Humidity in a 37 °C cell culture chamber comes from open water on its floor. Please design the vessel. It holds at least 2.5 litres, is drawn out by hand for refilling, is wiped with 70% ethanol and goes into an autoclave at 121 °C.

Datum: the chamber's floor, its rear wall and its middle. Floor and rear wall meet in a 12 mm round. An air duct on the rear wall ends 44.5 mm above the floor. A lift-up cover leaves 336 mm of width and 371 mm from the rear wall. A level sensor hangs from the cover, its tip 11.5 mm above the floor, 300 mm forward and 120 mm to one side; the raised cover lifts the tip to 50 mm. A condensate spout drips in from 56 mm up, 24 mm forward and 25 mm to the same side.

On its way out the vessel slides over a soft ridge, 1 mm high, at the chamber's mouth. We need 2,000 a year.

Standing water, ethanol and the autoclave call for stainless 304. One deep-drawn piece of 0.8 mm sheet has no seam to leak or harbour growth. It is trimmed and polished after drawing.

Over its rim it is 316 x 360 mm and 42 mm high, which leaves 2.5 mm under the duct. It holds 4.0 L to the brim. The required 2.5 L stands about 26 mm deep, so there is freeboard for carrying. The sensor's tip ends 10.7 mm above the pan's bottom and still reads a low level. Raised with the cover, it clears the rim by 8 mm.

The flat rim stiffens the edge and gives fingers a hold. It also stops the pan at the rear wall with its foot about 23 mm forward, clear of the 12 mm round.

The walls lean 5 degrees to release from the punch. Corners of 35 mm and a 10 mm bottom radius let the sheet flow, and are easy to wipe. The rounded bottom edge rides over the ridge.

The model, in OpenSCAD:

```openscad
// Water pan. The origin is under its middle, 180 mm forward of the chamber's rear wall.

$fn = 180;

THIN = 0.8;
PAN = [316, 360, 42];
PAN_RIM = 10;
CORNER = 35;    // corner radius of the pan's room at its top
TAPER = 5;
STEPS = 24;     // facets along each bend

// All the corner arcs, from floor to rim, share these centres.
MID = [PAN.x / 2 - PAN_RIM - CORNER, PAN.y / 2 - PAN_RIM - CORNER];

function arc(centre, r, from, to) =
    [for (i = [0:STEPS]) let (a = from + (to - from) * i / STEPS)
        centre + r * [cos(a), sin(a)]];

// Half section of the body, measured outwards from the corner centres.
function side(out, rim) =
    let (
        high = PAN.z - out,
        low = THIN - out,
        top_r = CORNER + out,
        low_r = top_r - (high - low) * tan(TAPER),
        floor_r = 10 + out,
        rim_r = 4 + THIN - out
    )
    concat(
        [[0, low]],
        arc([low_r + floor_r * tan(TAPER) - floor_r / cos(TAPER), low + floor_r],
            floor_r, -90, -TAPER),
        arc([top_r - rim_r * tan(TAPER) + rim_r / cos(TAPER), high - rim_r],
            rim_r, 180 - TAPER, 90),
        [[CORNER + rim, high], [CORNER + rim, high + 20], [0, high + 20]]
    );

// The half section on both sides of a middle part, half wide each way.
module section(points, half) {
    n = len(points);
    polygon(concat(
        [for (p = points) [half + p.x, p.y]],
        [for (i = [n - 1:-1:0]) [-half - points[i].x, points[i].y]]
    ));
}

// The pan's room grown by out, under a slab; z = 0 is the underside of the pan.
module pan_body(out, rim = PAN_RIM) {
    points = side(out, rim);

    rotate([90, 0, 0])
        linear_extrude(2 * MID.y, center = true)
            section(points, MID.x);
    rotate([90, 0, 90])
        linear_extrude(2 * MID.x, center = true)
            section(points, MID.y);
    for (x = [-MID.x, MID.x], y = [-MID.y, MID.y])
        translate([x, y, 0])
            rotate_extrude()
                polygon(points);
}

difference() {
    pan_body(THIN);
    pan_body(0, PAN_RIM + 5);
}
```
